The forearm of an industrial robot joins the elbow housing to the reducer that turns the wrist, and shelters the wrist's drive shafts. Lengths run from its root face.
- Root: sits in a 222 mm recess, 14 deep, on twelve M8 threads on 205. An 8 mm dowel stands at radius 102.5.
- Far end at 541: reducer flange 190, twelve M6 on 172; its 148 mm body enters by 22.
- To set the wrist at zero, a 6 mm pin passes through the reducer's case into the far face, at radius 86 and a quarter turn from the dowel (anticlockwise, seen from the far end).
- A 48 mm shaft turns inside along the axis. Its ball bearing, 58 × 7, sits at 4–11 from the root, behind a 92 mm retainer let in by 4, with four M5 on 80.
- Bending up to 3.2 kN·m, twist up to 0.7 kN·m.
- Its weight hangs on the shoulder motor, so every kilogram counts.
- 400 a year, in a hall with dust and splashes.

Weight decides the material: iron would be 2.6 times as heavy for the same casting. A356, sand-cast lying on one core, suits 400 a year.

The shape is a round tube with 9 mm walls. It narrows from 168 mm near the root to 102 mm, then flares to the reducer's flange. Taking the whole 3.2 kN·m at the narrowest section, with a modulus of 56,000 mm³, gives 57 MPa; the real moment there is lower. The hollow is 84 mm wide at that place, which leaves 18 mm round the shaft and keeps the core stout.

The root flange is 14 mm thick and fills the recess, with the screws entering from the forearm's side. The dowel stands in a slot that runs toward the axis: the recess centres and the dowel only clocks. Face grooves for O-rings at the root and behind the retainer keep the elbow's grease in and splashes out.

The part in build123d (millimetres):

```python
"""Forearm. Its root face lies at z = 154, and z rises toward the wrist."""

import math
from collections import namedtuple
from functools import cache
from build123d import *

STOCK = 3  # on cast faces that are machined
DRAFT = math.tan(math.radians(1.5))
SLIP = 0.04
PRESS = 0.01
LEAD_IN = 0.5
PITCH = {3: 0.5, 4: 0.7, 5: 0.8, 6: 1, 8: 1.25, 10: 1.5, 12: 1.75, 16: 2, 20: 2.5}
TAP_DRILL = {3: 2.5, 4: 3.3, 5: 4.2, 6: 5, 8: 6.8, 10: 8.5, 12: 10.2, 16: 14, 20: 17.5}
CLEAR = {3: 3.4, 4: 4.5, 5: 5.5, 6: 6.6, 8: 9, 10: 11, 12: 13.5, 16: 17.5, 20: 22}
TOE_SLOPE = 30  # of a slanted side, which this part doesn't use
SIDES = {"+X": ((1, 0, 0), (0, 0, 1)), "-X": ((-1, 0, 0), (0, 0, 1)), "+Y": ((0, 1, 0), (1, 0, 0)),
         "-Y": ((0, -1, 0), (1, 0, 0)), "+Z": ((0, 0, 1), (1, 0, 0)), "-Z": ((0, 0, -1), (1, 0, 0)),
         "toe": ((0, *polar(1, 90 + TOE_SLOPE)), (1, 0, 0))}


def facing(side, at=(0, 0, 0)):
    """The plane through a point that looks to one side."""
    return Plane(Vector(at), x_dir=SIDES[side][1], z_dir=SIDES[side][0])


def spots(side, at, offsets):
    return [facing(side, at).from_local_coords((u, v, 0)) for u, v in offsets]


def circle_of(side, at, pcd, count, start=None):
    """A bolt circle; it starts half a pitch off the plane's x."""
    start = 180 / count if start is None else start
    return spots(side, at, [polar(pcd / 2, start + 360 * k / count) for k in range(count)])


def turns(corners):
    """Each corner (u, v) as its point, and each (u, v, radius) as the start, middle and end of its arc."""
    points, out = [Vector(*c[:2]) for c in corners], []
    for k, (corner, p) in enumerate(zip(corners, points)):
        if len(corner) < 3:
            out.append([p])
            continue
        a, b, r = (points[k - 1] - p).normalized(), (points[(k + 1) % len(points)] - p).normalized(), corner[2]
        half = math.radians(a.get_angle(b)) / 2
        out.append([p + a * r / math.tan(half), p + (a + b).normalized() * (r / math.sin(half) - r), p + b * r / math.tan(half)])
    return out


def rounded(corners):
    """A polygon through (u, v) or (u, v, corner radius)."""
    arcs, edges = turns(corners), []
    for arc, after in zip(arcs, arcs[1:] + arcs[:1]):
        edges += [Edge.make_three_point_arc(*arc)] if len(arc) > 1 else []
        edges.append(Edge.make_line(arc[-1], after[0]))
    return Face(Wire(edges))


def spun(profile, plane=Plane.XY):
    """A body of revolution about the plane's normal, through (r, z) or (r, z, corner radius)."""
    return Solid.revolve(Plane.XZ * rounded(profile), 360, Axis.Z).moved(plane.location)


def gable(side, at):
    """Gives one end of the part that is being built its draft, to both sides of a parting at y = 0."""
    for way in (-1, 1):
        split(bisect_by=Plane(at, z_dir=facing(side).z_dir + (0, way * DRAFT, 0)), keep=Keep.BOTTOM)


Seat = namedtuple("Seat", "name side points d depth open rise lead", defaults=(0, 0, STOCK, 0))  # round face or bore; open: diameter already free
Pocket = namedtuple("Pocket", "name side points u v radius depth rise", defaults=(0,))
Flat = namedtuple("Flat", "name side points u v rise")
Drilled = namedtuple("Drilled", "name side points d depth")
Reamed = namedtuple("Reamed", "name side points d depth lead", defaults=(0,))
Tapped = namedtuple("Tapped", "name side points d depth fine", defaults=(0,))  # fine: the pitch, if it isn't coarse


def tap_sizes(cut):
    """The pitch and the drill of a tapped hole."""
    return (cut.fine, cut.d - cut.fine) if cut.fine else (PITCH[cut.d], TAP_DRILL[cut.d])


def cutter(cut):
    """What one feature takes away, with its mouth at the origin."""
    if isinstance(cut, Flat):
        return Solid.make_box(cut.u, cut.v, cut.rise + 1, Plane((-cut.u / 2, -cut.v / 2, 0)))
    if isinstance(cut, Pocket):
        with BuildPart() as pocket:
            with BuildSketch(Plane.XY.offset(-cut.depth)):
                SlotOverall(cut.u, cut.v) if 2 * cut.radius == cut.v else RectangleRounded(cut.u, cut.v, cut.radius)
            extrude(amount=cut.depth + cut.rise + 1)
        return pocket.part
    r, low, top = cut.d / 2, -cut.depth, getattr(cut, "rise", 0) + 1
    if isinstance(cut, Tapped):
        pitch, drill = tap_sizes(cut)
        core, floor = drill / 2, low - 3 * pitch
        return spun([(0, floor), (core, floor), (core, low), (r, low), (r, top), (0, top)])
    if lead := getattr(cut, "lead", 0):
        low = low or -2 * lead
        return spun([(0, low - 0.6 * r * isinstance(cut, Reamed)), (r, low), (r, -lead), (r + lead + 0.2, 0.2), (r + lead + 0.2, top), (0, top)])
    return spun([(0, low), (r, low), (r, top), (0, top)])


def machine(cuts):
    """Cuts the features out of the part that is being built."""
    tools = [tool.moved(facing(cut.side, p).location) for cut, tool in zip(cuts, map(cutter, cuts)) for p in cut.points]
    if tools:
        add(tools, mode=Mode.SUBTRACT)


def bore(name, side, at, d, depth, free=0):
    """A fitting bore with a lead-in, in a face that is already machined."""
    return Seat(name, side, at if isinstance(at, list) else [at], d, depth, free, 0, LEAD_IN)


GROOVE_W = 2.5
GROOVE_DEEP = 1.55
GROOVE_OUT = 2.5


def ring(d0, d1, z0, z1):
    return spun([(d0 / 2, z0), (d1 / 2, z0), (d1 / 2, z1), (d0 / 2, z1)])


def groove(pilot, z0):
    return ring(pilot + 2 * GROOVE_OUT - GROOVE_W, pilot + 2 * GROOVE_OUT + GROOVE_W, z0, z0 + GROOVE_DEEP)


Ring = namedtuple("Ring", "pcd count m")
Reducer = namedtuple("Reducer", "flange thick body below above out out_z input case_bolts out_bolts out_seal tail", defaults=(0, 0))  # tail: of the carrier, behind the case
REDUCER_4 = Reducer(190, 42, 148, 22, 42, 150, 48, 58, Ring(172, 12, 6), Ring(136, 8, 8), 88)
SEAT_4_OVER = 0.08  # reducer 4's seats are milled in aluminium, to F8; its shafts reach 500 and more to their next bearing
DOWEL_D = 8
DOWEL_OUT = 6
SLOT_OVER = 2
ZERO_PIN_D = 6
ZERO_4 = (0, REDUCER_4.case_bolts.pcd / 2)


def bolts(side, at, bolt_ring):
    return circle_of(side, at, bolt_ring.pcd, bolt_ring.count)


def dowel_slot(name, side, points, d=DOWEL_D):
    """The pilot centres and the dowel only clocks, so its slot is close across and runs toward the axis"""
    return Pocket(name, side, points, d + SLOT_OVER, d + SLIP, (d + SLIP) / 2, DOWEL_OUT + 1)


BEARINGS = {"6001": (12, 28, 8), "6005": (25, 47, 12), "6801": (12, 21, 5), "6805": (25, 37, 7), "6809": (45, 58, 7), "6812": (60, 78, 10)}
ELBOW_FRONT = 168
FOREARM_ROOT, FOREARM_END, FOREARM_FLANGE_D, FOREARM_WALL = 154, 695, 222, 9
FOREARM_ROWS = [(84, 173), (71, 200), (62, 250), (58, 330), (54, 450), (51, 560), (53, 605), (68, 645), (93, 678)]  # r, z


@cache
def forearm_skin():
    low, high, rim = FOREARM_ROOT - STOCK, FOREARM_END + STOCK, FOREARM_FLANGE_D / 2 + STOCK
    with BuildPart() as body:
        with BuildSketch(Plane.XZ):
            with BuildLine():
                Spline(FOREARM_ROWS)
                Polyline(FOREARM_ROWS[-1], (94, high + 2), (0, high + 2), (0, low - 3), (rim, low - 3), (rim, ELBOW_FRONT + 2), FOREARM_ROWS[0])
            make_face()
        revolve()
        gable("+Z", (0, 0, high + 1))
        gable("-Z", (0, 0, low - 1.5))
    return body.part


@cache
def forearm_room():
    """The hollow for the shafts"""
    wall = [(r - FOREARM_WALL, z) for r, z in FOREARM_ROWS[1:-2]] + [(55, 645), (70, 668)]
    with BuildPart() as room:
        with BuildSketch(Plane.XZ):
            with BuildLine():
                Spline(wall)
                Polyline(wall[-1], (70, FOREARM_END + 50), (0, FOREARM_END + 52), (0, FOREARM_ROOT - 51), (26.5, FOREARM_ROOT - 50), (26.5, 174), (62, 177), (65, 184), wall[0])
            make_face()
        revolve()
    return room.part


FOREARM_BOLTS = Ring(205, 12, 8)
FOREARM_DOWEL = Vector(FOREARM_BOLTS.pcd / 2, 0, FOREARM_ROOT)
FOREARM_FACE, FOREARM_SEAL = ELBOW_FRONT, 130
RETAINER_D = 92
RETAINER_SEAT = FOREARM_ROOT + 4
RETAINER_SEAL = 60
RETAINER_SCREWS = Ring(80, 4, 5)
FOREARM_CUTS = [
    Seat("root face", "-Z", [(0, 0, FOREARM_ROOT)], FOREARM_FLANGE_D + 10, 0, 48, 5),
    bore("retainer", "-Z", (0, 0, FOREARM_ROOT), RETAINER_D, RETAINER_SEAT - FOREARM_ROOT, 48),
    bore("bearing seat", "-Z", (0, 0, RETAINER_SEAT), BEARINGS["6809"][1] - PRESS, BEARINGS["6809"][2], 48),
    Tapped("retainer", "-Z", bolts("-Z", (0, 0, RETAINER_SEAT), RETAINER_SCREWS), 5, 11),
    Drilled("root bolts", "-Z", bolts("-Z", (0, 0, FOREARM_ROOT), FOREARM_BOLTS), CLEAR[8], 19),
    dowel_slot("dowel slot", "-Z", [FOREARM_DOWEL]),
    Seat("reducer 4 face", "+Z", [(0, 0, FOREARM_END)], 192, 0, 136, 4),
    bore("reducer 4 pilot", "+Z", (0, 0, FOREARM_END), REDUCER_4.body + SEAT_4_OVER, REDUCER_4.below + 1, 136),
    Tapped("reducer 4", "+Z", bolts("+Z", (0, 0, FOREARM_END), REDUCER_4.case_bolts), 6, 14),
    Reamed("zero pin", "+Z", [(*ZERO_4, FOREARM_END)], ZERO_PIN_D, 12)]
FOREARM_NECK_D = 174  # the face for the bolt heads ends here

with BuildPart() as forearm:
    add(forearm_skin())
    add(forearm_room(), mode=Mode.SUBTRACT)
    add(ring(FOREARM_NECK_D, 240, FOREARM_FACE, 180), mode=Mode.SUBTRACT)
    add(ring(FOREARM_FLANGE_D - 2 * SLIP, 240, FOREARM_ROOT - 5, 180), mode=Mode.SUBTRACT)
    add([groove(FOREARM_SEAL, FOREARM_ROOT), groove(RETAINER_SEAL, RETAINER_SEAT)], mode=Mode.SUBTRACT)
    machine(FOREARM_CUTS)

result = forearm.part
```
